- Purpose: a fixed pivot in a sewing machine's head, on which a bronze link rocks 45 times a second.
- Seat in the cast iron wall: a bore of 12.1 mm, 4 mm deep, with an M5 thread 10 mm deep in its floor. The floor is the datum.
- Link: 5 mm thick, with a bore of 8.00 mm. Its rear face runs 31.5 mm in front of the datum.
- The link pulls and pushes sideways with up to 100 N.
- The link must come off from the front, with the piece still reachable by a hand tool.
- Oil drips onto the link. Build rate: 200 a year.

The link runs well out from the wall, so the stud is a stiff 12 mm post with a short 7.96 mm journal at its end. It is hollow, 5.5 mm inside, and one long M5 screw draws it into the seat. A washer under the screw's head keeps the link on.

The shoulder stands 31.4 mm from the floor and the journal is 5.2 mm long, which gives the 5 mm link 0.2 mm of side play while the screw clamps only the stud.

100 N acts 34 mm from the floor: 3.4 N m. In the 12 mm tube that is 3,400 / 162 = 21 MPa. The seat would start to open below about 1.9 kN of screw tension, and an M5 screw of class 8.8 gives more than 5 kN.

Bearing steel is turned, hardened and ground, because the bronze should wear and not the stud. A small lead-in helps it into the seat.

The part in OpenSCAD (millimetres):

```openscad
// Anchor stud.

$fn = 96;

CLEAR_5 = 5.5;
RUN = 0.04;  // play of a running fit, taken off the shaft
HEAD_WALL_Y = 58;
LINK_BACK = 30.5;
LINK_THICK = 5;

ANCHOR_SEAT_Y = HEAD_WALL_Y + 4;

reach = ANCHOR_SEAT_Y - LINK_BACK - 0.1;

// Revolves a profile of (diameter, z) corners about Z.
module turned(steps) {
    rotate_extrude()
        polygon([for (step = steps) [step[0] / 2, step[1]]]);
}

turned([
    [CLEAR_5, 0],
    [11.4, 0],
    [12, 0.3],
    [12, reach],
    [8 - RUN, reach],
    [8 - RUN, reach + LINK_THICK + 0.2],
    [CLEAR_5, reach + LINK_THICK + 0.2]
]);
```
